Base plate at the centre of a quadcopter's frame. Datum: the craft's vertical axis, x right as seen from the front, y rearward.

- Four arms, 12 mm wide and 4 mm thick, lie on it along the diagonals from 39 mm outward. Each has two 3.2 mm holes, 44 and 56 mm from the axis. A second plate, 1.5 mm thick, lies on the arms.
- Arms must come off from above, with no tool underneath.
- Four 5 mm posts with M3 threads stand on it at (±23.5, ±52).
- A column, 31 x 36 mm, is fixed below by M3 threads at (±11.5, ±14).
- A 7 mm square push button is taped on top at (24, -40.5).
- Loads: 13 N upward at each motor, 147.5 mm out; 27 N downward into the column in a landing.
- Dry outdoor use; low mass matters.
- One a year.

Everything meets this plate in one plane, so it is a flat cutting: 1.5 mm aluminium 6061-T6, laser-cut and anodised, with no tooling for a single piece.

Lobes as wide as the arms run out to 61.5 mm, past the outer screws. The eight arm holes are drilled to 4.2 mm for M3 press nuts set from below. A screw from above pulls each nut into the sheet, and no spanner is needed.

At the inner screw, 13 N x 103.5 mm is 1,350 N mm. Shared as a couple between two plates 5.5 mm apart, that is 245 N. Beside a nut 7.8 x 1.5 mm remains: 21 MPa, low for this alloy.

Ears at front and rear carry the posts. Two six-sided windows between column and ears, and a 16 mm hole in the centre, save mass. Waist corners have a 16 mm radius where the lobes begin.

The model, in FreeCAD:

```python
"""Lower plate. Carries the press nuts, so that the arms' screws are driven from above."""

import math
import FreeCAD as App
import Part
from FreeCAD import Vector

NECK_W = 31
NECK_L = 36
NECK_R = 4
NECK_X, NECK_Y = NECK_W / 2 - NECK_R, NECK_L / 2 - NECK_R
ARM_ANGLES = (225, 45, 315, 135)  # rotors 1 to 4
ARM_W = 12
ARM_SCREWS = (44, 56)
ARM_HOLE = 3.2
PLATE_T, LOBE_R, PLATE_WAIST, WAIST_R, PLATE_NOSE, PLATE_HOLE = 1.5, 61.5, 24, 16, 45, 16
CLINCH_D = 4.2
LOWER_WINDOW = [(9, 21), (17, 31), (17, 41)]
POST_X = 23.5
POST_Y = 52
POST_EAR = 4.5


def polar(r, angle, across=0):
    """The point r along the ray at that angle, and across to its left."""
    c, s = math.cos(math.radians(angle)), math.sin(math.radians(angle))
    return r * c - across * s, r * s + across * c


def corners(x, y):
    return [(-x, -y), (x, -y), (x, y), (-x, y)]


def profile(points):
    """A closed outline as a face; the third number rounds that corner."""
    arcs = []
    for i, (x, y, radius) in enumerate(points):
        corner = Vector(x, y, 0)
        before = (Vector(*points[i - 1][:2], 0) - corner).normalize()
        after = (Vector(*points[(i + 1) % len(points)][:2], 0) - corner).normalize()
        half = before.getAngle(after) / 2
        inward = (before + after).normalize()
        setback = radius / math.tan(half)
        arcs.append((
            corner + before * setback,
            corner + inward * (radius / math.sin(half) - radius),
            corner + after * setback,
        ))
    edges = []
    for i, (start, middle, end) in enumerate(arcs):
        edges.append(Part.LineSegment(arcs[i - 1][2], start).toShape())
        edges.append(Part.Arc(start, middle, end).toShape())
    return Part.Face(Part.Wire(edges))


def both_sides(half):
    """The right half of an outline, and its mirror image."""
    return half + [(-x, *rest) for x, *rest in reversed(half)]


def four_sides(quarter):
    return both_sides([(x, -y, *rest) for x, y, *rest in reversed(quarter)] + quarter)


def arm_screws():
    return [polar(s, a) for a in ARM_ANGLES for s in ARM_SCREWS]


def lobe():
    """The corners of a centre plate from its waist round the end of one arm's clamp, and how far the arm's edge lies off the diagonal, measured along x or y."""
    step = ARM_W / math.sqrt(2)
    return [(PLATE_WAIST, PLATE_WAIST - step, WAIST_R), (*polar(LOBE_R, 45, -ARM_W / 2), 4), (*polar(LOBE_R, 45, ARM_W / 2), 4)], step


points, step = lobe()
x, y = POST_X + POST_EAR, POST_Y + POST_EAR
up = Vector(0, 0, PLATE_T)
plate = profile(four_sides([*points, (x - 3, x - 3 + step, 3.5), (x + 0.5, y, 4), (x - 9, y, 4), (14, PLATE_NOSE, 5)])).extrude(up)

cuts = [Part.makeCylinder(PLATE_HOLE / 2, PLATE_T)]
for px, py in arm_screws():
    cuts.append(Part.makeCylinder(CLINCH_D / 2, PLATE_T, Vector(px, py, 0)))
for px, py in corners(POST_X, POST_Y) + corners(NECK_X, NECK_Y):
    cuts.append(Part.makeCylinder(ARM_HOLE / 2, PLATE_T, Vector(px, py, 0)))
for s in (-1, 1):
    cuts.append(profile(both_sides([(wx, wy * s, 3) for wx, wy in LOWER_WINDOW])).extrude(up))

result = plate.cut(cuts)
Part.show(result)
```
